This swinging arm guides one joint of a walking toy's leg linkage. It turns on a fixed post and carries a steel pin at its free end.

- Datum: the post's shoulder, measured outward along the post.
- The post is 4.4 mm at the shoulder and narrows by 0.55° a side. The next arm's hub starts at 9.2 mm.
- The pin's axis is parallel to the post, 18.5 mm away.
- The pin comes from the inner side. Its 3 mm journal ends in a shoulder that must stop at 3.4 mm. Beyond that a knurled tail, 2.2 mm by 3.3 mm, is held for good. The outer end should look plain.
- A rod on the pin, centred at 1.2 mm, pulls along the arm with up to 32 N when a child presses on the toy.
- Swing about 46°, up to three times a second, greased, indoors.
- The mechanism is on show, so the arm should be clear.
- 800,000 a year.

Clear, tough and able to hold a pressed pin: that points to polycarbonate, injection moulded and parted along the ridge of the bar.

The hub fills the post, 9.0 mm long with 0.2 mm of end play in all, since a long bearing keeps the arm from tipping. Its bore is 4.52 mm at the mouth and follows the post's taper. The pin boss is 5.9 mm across its collar and 4.3 mm long. It has a blind 2.185 mm bore, so the outside stays plain and the pin's shoulder stops on its face. The bore is only 0.015 mm under the tail, lest the PC craze.

The bar is 3.6 x 2.3 mm with chamfered edges. The rod pulls 4.35 mm inside the bar's middle. That bends it with 32 x 4.35 = 139 N mm over 2.7 mm³, and with the direct pull the stress is about 55 MPa if the joints give no help. This is close to yield, so the arm must be load tested.

The model, in CadQuery:

```python
"""Inner rocker. The post's axis is Z, which points outward; the post's shoulder is at Z = 14.3."""

import math
import cadquery as cq

DRAFT = math.tan(math.radians(1))
FIT_DRAFT = math.tan(math.radians(0.55))  # on posts, studs and their bores
PLAY = 0.2  # between mouldings that slide or only pass each other
POST_PLAY = 0.12
STEEL_GRIP = 0.015  # interference of steel pins, low lest the PC craze; a knurl's crests stand proud of it
PIN_LEAD = 0.15  # lead-in of the close pivots
ROCKER = 18.5
EYE_D = 5.9
HUB_D = {"inner": 7, "outer": 6.6}
COLLAR_H = 0.22
ROCKER_BAR = (3.6, 2.3)
BAR_EDGE = 0.5
PIN_JOURNAL = 5.4
PIN_TAIL_D = 2.2
PIN_TAIL = 3.3
PIN_HEAD_H = 0.6
PIN_BOSS = PIN_TAIL + 1
LAYER = {"inner": 0, "outer": 14}
TIE_X = (11.7, 13.3)
PIN_SEAT = TIE_X[0] + PIN_HEAD_H
ROCKER_X = (PIN_SEAT + PIN_JOURNAL, PIN_SEAT + PIN_JOURNAL + PIN_BOSS)
HUB_X = {"inner": (14.4, 23.4), "outer": (23.5, 34.8)}
STUD_D = {"inner": 4.4, "outer": 3.8}


def both_sides(half):
    """An outline from its right half."""
    return [*half, *((-x, y) for x, y in reversed(half) if x)]


def turned(profile, at=(0, 0)):
    """A profile of (radius, height), revolved about Z."""
    return cq.Workplane("XZ", origin=(*at, 0)).polyline(profile).close().revolve(360, (0, 0), (0, 1))


def barrel(at, d, z0, z1, widest, draft, edge):
    """A round that is drafted both ways from the parting, with both ends chamfered."""
    low, high = d / 2 - draft * (widest - z0), d / 2 - draft * (z1 - widest)
    return turned([(0, z0), (low - edge, z0), (low, z0 + edge), (d / 2, widest), (high, z1 - edge), (high - edge, z1), (0, z1)], at)


def collared(at, d, span, level, section, draft=DRAFT):
    """A link's eye: a barrel with a raised collar, a little wider than its bar is thick."""
    reach = section[1] / 2 + PLAY
    eye = barrel(at, d - 2 * COLLAR_H, *span, level, draft, PLAY)
    return eye.union(barrel(at, d, level - reach, level + reach, level, draft, 0.12))


def bore(at, d, mouth, end, lead=PIN_LEAD, draft=0):
    """A hole with a lead-in at its mouth, narrowing by the draft toward its end."""
    way = math.copysign(1, end - mouth)
    start = [(d / 2 + lead, mouth), (d / 2, mouth + way * lead)]
    return turned([(0, mouth), *start, (d / 2 - draft * abs(end - mouth), end), (0, end)], at)


def arm(length, level, section):
    """A flat bar with chamfered edges along X; its flanks are drafted from its level."""
    w, h = section[0] / 2, section[1] / 2
    flank = [(w - BAR_EDGE, -h), (w - 3 * DRAFT * h, BAR_EDGE - h), (w, 0), (w - 3 * DRAFT * h, h - BAR_EDGE), (w - BAR_EDGE, h)]
    return cq.Workplane("YZ", origin=(0, 0, level)).polyline(both_sides(flank)).close().extrude(length)


def middle(span):
    return (span[0] + span[1]) / 2


def layer(span, beam):
    return span[0] + LAYER[beam], span[1] + LAYER[beam]


def pin_socket(at, face):
    """A blind bore for a pivot pin's tail; the pin's shoulder stops on the face."""
    return bore(at, PIN_TAIL_D - STEEL_GRIP, face, face + PIN_TAIL + PLAY)


def make_rocker(beam):
    hub, eye = HUB_X[beam], layer(ROCKER_X, beam)
    level = middle((eye[0], min(eye[1], hub[1])))
    return (
        collared((0, 0), HUB_D[beam], hub, level, ROCKER_BAR, FIT_DRAFT)
        .union(collared((ROCKER, 0), EYE_D, eye, level, ROCKER_BAR))
        .union(arm(ROCKER, level, ROCKER_BAR))
        .cut(bore((0, 0), STUD_D[beam] + POST_PLAY, *hub, draft=FIT_DRAFT))
        .cut(pin_socket((ROCKER, 0), eye[0]))
    )


result = make_rocker("inner")
```
